- Ballast in the nose of a cleaning robot, one piece on each side. It keeps the nose down when the wet mops at the tail are lifted.
- At least 110 g each, with the centre of mass over the screws.
- Datum: midway between two screw holes, on the chassis floor.
- Screws: M3 × 6 with a locking patch, from below through the 2.4 mm floor, at x ±10.
- Room: 20 mm inboard and outboard, 7.7 mm ahead and behind, 37.6 mm up to a circuit board.
- Damp air; the robot bumps into furniture all day, so nothing may rattle loose.
- 120,000 a year, two for each robot.

The room is only 15.4 mm deep, so density decides. A block of 36 × 15 × 30 mm is 16.2 cm³. In steel that is 127 g, or 126 g with its holes; in aluminium it would be 44 g. Steel is also cheap and takes a thread.

The simplest way to a plain block is bright drawn flat bar, 30 × 15 mm, sawn to 36 mm, then drilled and tapped in a jig. Hot-rolled bar may be 0.5 mm too thick, and the room has only 0.4 mm to spare. There is nothing here that a casting would do better. Tumbling takes off the burrs, and zinc plating keeps it from rusting in damp air.

At 15 mm it fills the depth with 0.2 mm to spare on each side. At 30 mm high it stays 7.6 mm under the circuit board. It is symmetrical, so its weight sits over the screws and one piece fits both sides.

The two holes are threaded 6 mm deep and drilled to 8 mm. The screws reach 3.6 mm into them, so they clamp the floor before they meet the thread's end. Their locking patch keeps them from working loose.

The model, in CadQuery:

```python
"""Counterweight."""

import cadquery as cq

SIDES = (1, -1)  # +x is the robot's left
WEIGHT_SIZE = (36, 15, 30)
WEIGHT_HOLES = [(s * 10, 0) for s in SIDES]

WEIGHT_THREAD = 6

result = (
    cq.Workplane("XY")
    .box(*WEIGHT_SIZE, centered=(True, True, False))
    .pushPoints(WEIGHT_HOLES)
    .circle(3 / 2)
    .cutBlind(WEIGHT_THREAD)
    .pushPoints(WEIGHT_HOLES)
    .circle(2.5 / 2)
    .cutBlind(WEIGHT_THREAD + 2)
)
```
